I need a small pulley wheel for the cords of a ceiling clothes airer. Eight go into each one, so 160,000 a year.

The cord is 3 mm braided polyester. Its centreline must run 9 mm from the axle's centre, since the pulley forks are placed for that. The wheel turns on a fixed steel axle of 5.3 mm, between two flat steel cheeks 12 mm apart. The fork's top plate is 18.8 mm above the axle's centre.

A cord pulls up to 150 N and turns through as much as 105 degrees, which puts about 240 N on the axle. Movement is slow, about 14 turns at a time, in steam and without oil, because laundry hangs below. The cord sometimes goes slack and must not get down beside the wheel.

Acetal runs dry on steel and does not mind steam, and at this number it is moulded. The pressure in the bore is low: 240 N / (5.3 x 11.2 mm) = 4 MPa.

A groove root of 15 mm puts the centre of a 3 mm cord at 9 mm. The bed has a 1.8 mm radius, slightly larger than the cord's, and the flanks open to an 8 mm mouth at the 22 mm rim, so a slack cord falls back in.

The wheel is 11.2 mm wide between cheeks 12 mm apart. Even pushed to one side it leaves only 0.8 mm, far too little for the cord. The bore is 5.5 mm, 0.2 mm over the axle.

Solid, it would sink as it cooled. Both faces are therefore cored down to a 2.4 mm web, leaving a hub with a 1.6 mm wall. Two slides form the groove.

The part in CadQuery (millimetres):

```python
"""Sheave."""

from math import cos, radians, tan
import cadquery as cq

DRAFT = 1
EDGE = 0.5
CORD_D = 3
SHEAVE_D, SHEAVE_W = 22, 11.2
PIN_HOLE = 5.5
SHEAVE_ROOT, SHEAVE_RIM, SHEAVE_HUB, SHEAVE_WEB = 15, 1.6, 8.7, 2.4


def lean(depth, angle=DRAFT):
    """How far a drafted wall leans over its depth."""
    return depth * tan(radians(angle))


rim, root, face, hub = SHEAVE_D / 2, SHEAVE_ROOT / 2, SHEAVE_W / 2, SHEAVE_HUB / 2
bed = 0.6 * CORD_D
bed_end = bed * cos(radians(45))

groove = (
    cq.Workplane("XZ")
    .moveTo(root + bed - bed_end, bed_end)
    .threePointArc((root, 0), (root + bed - bed_end, -bed_end))
    .lineTo(rim, SHEAVE_RIM - face)
    .lineTo(rim, face - SHEAVE_RIM)
    .close()
    .revolve(360, (0, 0, 0), (0, 1, 0))
)

# both faces are cored
core = (
    cq.Workplane("XZ")
    .polyline([
        (hub, face),
        (hub + lean(face), SHEAVE_WEB / 2),
        (root - SHEAVE_RIM, SHEAVE_WEB / 2),
        (rim - SHEAVE_WEB, face),
    ])
    .close()
    .revolve(360, (0, 0, 0), (0, 1, 0))
    .faces("<Z").edges().fillet(EDGE)
)

sheave = (
    cq.Workplane("XY")
    .cylinder(SHEAVE_W, rim)
    .faces(">Z").workplane().hole(PIN_HOLE)
    .cut(groove)
    .cut(core)
    .cut(core.mirror("XY"))
)

result = sheave
```
